- Holds a 5 kg battery down in a mobile robot, and comes off quickly through a hatch behind it. 200 a year.
- Datum: centre of the battery's underside; y points to the hatch, z up.
- Battery: 200 (x) x 125 (y) x 150 high. A foam strip on top, 40 (x) x 100 (y), should be squeezed to 2 mm.
- In front, two frame posts end at y -71. From each a 4 mm steel pin stands out 10 mm toward the hatch, at x ±50, z 156.
- Behind, two M4 threads open upward at x ±12, y 77, in a floor at z 0. The next bracket begins at y 88, level with that floor, and turns up at y 111 to z 33.
- A deck lies overhead at z 204.
- Van jolts lift the battery with about 100 N.
- A screwdriver reaches only the hatch side.

The front cannot be reached, so only the rear gets screws; the front hooks under the pins. One strip of 2 mm steel, laser-cut and bent, does both.

A 120 x 25 mm head reaches under both pins and overlaps each by 9 mm. From there a 44 mm wide strap runs over the foam, down behind the battery with 0.5 mm to spare, and out into a short foot. With the two screws out it slides back 11 mm over the next bracket's level part, lifts 38 mm, which takes its foot over the bracket and keeps its head under the deck, and leaves through the hatch.

The 100 N is spread over the 100 mm of foam on a span of about 130 mm. That gives 100 x (130/4 - 100/8) = 2,000 N mm, or 68 MPa in the 44 x 2 section, well within mild steel.

The foot's holes are 5.5 mm for M4 screws, so the strap can shift 0.75 mm to suit the welded posts. Bends have a 2 mm inner radius.

The model, in CadQuery:

```python
"""Battery strap. Its head slides under a pin in each post in front of the battery, and its foot is screwed down where a driver reaches through the hatch.
Drawn in its place in the robot: the centre of the battery's underside is at (0, 115, 147.6)."""

import cadquery as cq

BASE_WALL = 2.6  # the robot's plastic base shell, under the deck that carries the battery
PLATE = 5
SHEET = 3
THIN = 2
CLEAR = {3: 3.4, 4: 4.5, 5: 5.5, 6: 6.6, 8: 9, 10: 11}
SIDES = (1, -1)  # left, right


def both(*points):
    """The points and their mirror images across x = 0."""
    return [(side * x, *rest) for x, *rest in points for side in SIDES]


CHASSIS_Z = 100
CHASSIS_TOP = CHASSIS_Z + PLATE
PILLAR_H = 35
BASE_TOP = CHASSIS_TOP + PILLAR_H + BASE_WALL
POST = 20
POST_X = 50
POST_Y = (-40, 34)
FRAME_X = POST_X + POST / 2
FRAME_BACK = POST_Y[1] + POST / 2
LOWER_DECK_TOP = BASE_TOP + SHEET
BATTERY, BATTERY_Y, BATTERY_PAD = (200, 125, 150), 115, (40, 100, 2)
BATTERY_Z = LOWER_DECK_TOP + THIN
STRAP_W, STRAP_TOP, TRAY_END = 44, BATTERY_Z + BATTERY[2] + BATTERY_PAD[2] + THIN, 200
STRAP_SCREWS = both((12, TRAY_END - 8))


def edge_at(y, z):
    """Selects the edge across the strap at this y and z."""
    return cq.selectors.NearestToPointSelector((0, y, z))


front, back = FRAME_BACK + 1, BATTERY_Y + (BATTERY[1] + THIN + 1) / 2
inside, outside = back - THIN / 2, back + THIN / 2  # the faces of the upright sheet

# bent sheet; the inner radius is one thickness
strap = (
    cq.Workplane("YZ")
    .polyline([
        (front, STRAP_TOP),
        (outside, STRAP_TOP),
        (outside, BATTERY_Z + THIN),
        (TRAY_END, BATTERY_Z + THIN),
        (TRAY_END, BATTERY_Z),
        (inside, BATTERY_Z),
        (inside, STRAP_TOP - THIN),
        (front, STRAP_TOP - THIN),
    ])
    .close()
    .extrude(STRAP_W / 2, both=True)
    .edges(edge_at(inside, STRAP_TOP - THIN) + edge_at(outside, BATTERY_Z + THIN))
    .fillet(THIN)
    .edges(edge_at(outside, STRAP_TOP) + edge_at(inside, BATTERY_Z))
    .fillet(2 * THIN)
)

head = (
    cq.Workplane("XY", origin=(0, front + 25 / 2, STRAP_TOP - THIN))
    .rect(2 * FRAME_X, 25)
    .extrude(THIN)
    .edges("|Z")
    .fillet(4)
)

screw_holes = (
    cq.Workplane("XY", origin=(0, 0, BATTERY_Z))
    .pushPoints(STRAP_SCREWS)
    .circle(CLEAR[5] / 2)
    .extrude(THIN)
)

result = strap.union(head).cut(screw_holes)
```
